- Keeps two lenses apart in the tube of a laser welding head.
- Tube: 30.1 mm bore, aluminium.
- Lenses: 30 mm across, curved sides facing each other. Each has a flat rim from 26 to 30 mm diameter; the curves stand 1.9 and 0.8 mm above the rims.
- The rims may stand 9.5 to 11 mm apart: closer, the threaded ring comes to the end of its thread before it presses; further apart, the second lens leaves the bore that centres it.
- The beam between the lenses is parallel and 20 mm wide, 2 kW.
- A threaded ring presses the stack together by hand force.
- Must shed no dust and mark no glass.
- 200 a year.

Because the beam is parallel between the lenses, their distance hardly matters to the focus. It has to exceed 1.9 + 0.8 = 2.7 mm, or the glasses touch, and the tube and its ring narrow it to 9.5 to 11 mm. I choose 10 mm: it leaves 7.3 mm between the curves, and a ring that long can tilt by no more than 0.1 mm over its 10 mm in the bore.

Outside it is 30 mm, so it slides in with 0.05 mm all round. The 27 mm bore stays on the flat rims and leaves 3.5 mm round the beam. All edges are chamfered by 0.3 mm, so that no burr scratches a lens.

It is turned from 6061-T6 bar, the faces in one clamping if possible so that they are parallel. The metal is left bare, as a coating could flake.

CAD program (FreeCAD, mm):

```python
"""Lens spacer."""

import FreeCAD as App
import Part
from FreeCAD import Vector

EDGE = 0.3
LENS_D = 30
LENS_BORE = 27
LENS_GAP = 10

ring = Part.makeCylinder(LENS_D / 2, LENS_GAP).cut(Part.makeCylinder(LENS_BORE / 2, LENS_GAP))

# Chamfer the inner and outer rims at both ends
rims = [e for e in ring.Edges if isinstance(e.Curve, Part.Circle)]
result = ring.makeChamfer(EDGE, rims)
Part.show(result)
```
